- Needed: a piece that stops an upright 3 mm plywood board from rocking sideways on its base. The board holds a desk globe whose centre is 61.6 mm above the table.
- A finger turning the globe pushes across the board with up to 0.5 N at that height.
- Datum: table level, where the two pieces cross at right angles.
- The board's stem is 22 mm wide. It has a slot 3.1 mm wide, open at the bottom, that ends 9.75 mm above the table.
- The base is 3 mm thick, with a slot 15.92 x 3.1 mm for this piece, centred on the crossing.
- Children press it in by hand, without glue, and the base must still lie flat.
- Sheet thickness varies by ±0.1 mm. 20,000 a year.

The push makes 0.5 × 58.6 = 29 N mm at the base's top face. The upright alone would resist it over its own 3 mm thickness. A second board across it spreads the same moment over shoulders 22 mm apart.

It is cut by laser from the same 3 mm plywood. It stands 13.5 mm above the base, with a slot 6.75 mm deep from the top. That floor is 9.75 mm above the table, exactly where the upright's slot ends, so the two shoulders come level on the base.

Below the shoulders a 16 mm tab is 0.08 mm longer than its slot and grips by its ends. Its corners are rounded to lead it in, and it stops 0.3 mm short of the table.

The slot is 3.1 mm wide with crush ribs at 2.86 mm, which suits thin and thick sheet alike. The top corners are rounded to 2.5 mm.

CAD program (FreeCAD, mm):

```python
"""Brace, drawn flat: Y is up from the table, and the two pieces cross at X = 0, Z = PLY / 2."""

import FreeCAD as App
import Part
from FreeCAD import Vector

PLY = 3
EASE = 0.1  # slots are this much wider than the sheet
CRUSH, CRUSH_R = 0.07, 1  # round ribs in the slots bite this far into each face
TAB_SHORT = 0.3  # tabs end this far above the base's underside
STEM_W = 22
STEM_TAB = 16
BRACE_H, BRACE_R = 13.5, 2.5
HALVING = BRACE_H / 2  # above the base's top face, where the slots of upright and brace meet


def upright_edges(shape):
    """The edges that run through the thickness of the sheet."""
    return [e for e in shape.Edges if e.BoundBox.ZLength > PLY / 2]


def tab(width):
    """A tab that ends inside the base, with rounded corners that lead it in."""
    blank = Part.makeBox(width, 2 * PLY, PLY, Vector(-width / 2, TAB_SHORT, 0))
    return blank.makeFillet(0.5, upright_edges(blank))


def slot(length, ribs=2):
    """A slot for the sheet, along x, with pairs of crush ribs. An open notch is one half of it."""
    width = PLY + EASE
    pitch = length / ribs
    rib_y = PLY / 2 + CRUSH_R - CRUSH
    crush_ribs = [
        Part.makeCylinder(CRUSH_R, PLY, Vector((i - (ribs - 1) / 2) * pitch, y, 0))
        for i in range(ribs)
        for y in (-rib_y, rib_y)
    ]
    return Part.makeBox(length, width, PLY, Vector(-length / 2, -width / 2, 0)).cut(crush_ribs)


notch = slot(2 * (BRACE_H - HALVING))
notch.rotate(Vector(0, 0, 0), Vector(0, 0, 1), 90)
notch.translate(Vector(0, PLY + BRACE_H, 0))

brace = Part.makeBox(STEM_W, BRACE_H, PLY, Vector(-STEM_W / 2, PLY, 0))
brace = brace.fuse(tab(STEM_TAB)).cut(notch).removeSplitter()
top_edges = [
    e for e in upright_edges(brace) if abs(e.CenterOfMass.y - (PLY + BRACE_H)) < 1e-4
]
brace = brace.makeFillet(BRACE_R, top_edges)

result = brace
Part.show(result)
```
